Job: carry 16 A at 400 V from a cable core through the front of a five-pole plug into a socket. 80,000 a year.

Datum is the rear face of the insulating plate that the pin passes through; forward is toward the socket.

The standard asks for a 5 mm round pin. The plate's hole is 5.2 to 5.3 mm. The plug's protective shroud ends 42 mm forward, and the pin may not stand out of it. With the plug home, the socket's spring contact starts 24.5 mm forward (22 at the neutral), has a mouth of 5.6 mm and a gripping land of 4.8 mm, and its bore ends at 42.5 mm.

Behind the plate, a carrier holds the pin in a bore narrowing from 9.5 to 9.1 mm over 17.2 mm, with a 6 mm wire hole in its end. An M3 screw clamps the 1.5 mm² core and is reached through a 6.2 mm side slot, open from 8.8 mm rearward. Each pin takes about 30 N lengthwise.

Brass C360 conducts well and cuts cleanly, so the pin is turned from bar, then cross-drilled and tapped.

The 5 mm front has 19.6 mm² of section: 16 / 19.6 = 0.8 A/mm². It reaches 41.5 mm forward. That keeps the tip 0.5 mm inside the shroud and 1 mm short of the contact's bottom, with at least 17 mm inside the contact. A 1.5 mm radius on the nose leads it into the 5.6 mm mouth and spreads the fingers gradually.

Behind the plate the pin steps up to a tail 9 mm across and 17 long. Its shoulder rests on the plate and its end on the carrier, so the 30 N push needs no fastener. A 4 mm hole, 11.5 deep, takes the ferruled core, and the M3 hole meets it 12 mm back. Broken edges help it into the moulded bore.

The model, in build123d:

```python
"""Contact pin."""

from build123d import *

engage = 37
pin_d = 5
plate_t = 2.5
tail_d = 9
tail_len = 17
entry_d = 4
entry_deep = 11.5
terminal_z = 12
terminal_screw = 3
edge_break, pin_nose = 0.3, 1.5
pin_seat = engage + 2 * plate_t


def revolved(*profile):
    """A solid of revolution about z, from (radius, z) corners."""
    with BuildPart() as body:
        with BuildSketch(Plane.XZ):
            Polygon(*profile, align=None)
        revolve(axis=Axis.Z)
    return body.part


def contact(nose):
    """The pin's body: the given front outline, and a pillar terminal as its tail."""
    r, entry = tail_d / 2, entry_d / 2
    with BuildPart() as part:
        add(revolved(*nose, (r, edge_break), (r, tail_len - edge_break), (r - edge_break, tail_len), (entry + edge_break, tail_len),
                     (entry, tail_len - edge_break), (entry, tail_len - entry_deep), (0, tail_len - entry_deep - 0.6 * entry)))
        with Locations(Location((0, 0, terminal_z), (0, 90, 0))):
            Cylinder(terminal_screw / 2, r, align=(Align.CENTER, Align.CENTER, Align.MIN), mode=Mode.SUBTRACT)
    return part.part


pin_l = pin_seat - 0.5
d = pin_d

with BuildPart() as pin:
    add(contact([(0, -pin_l), (d / 2, -pin_l), (d / 2, 0), (tail_d / 2 - edge_break, 0)]))
    fillet(pin.edges().group_by(Axis.Z)[0], pin_nose)

result = pin.part
```
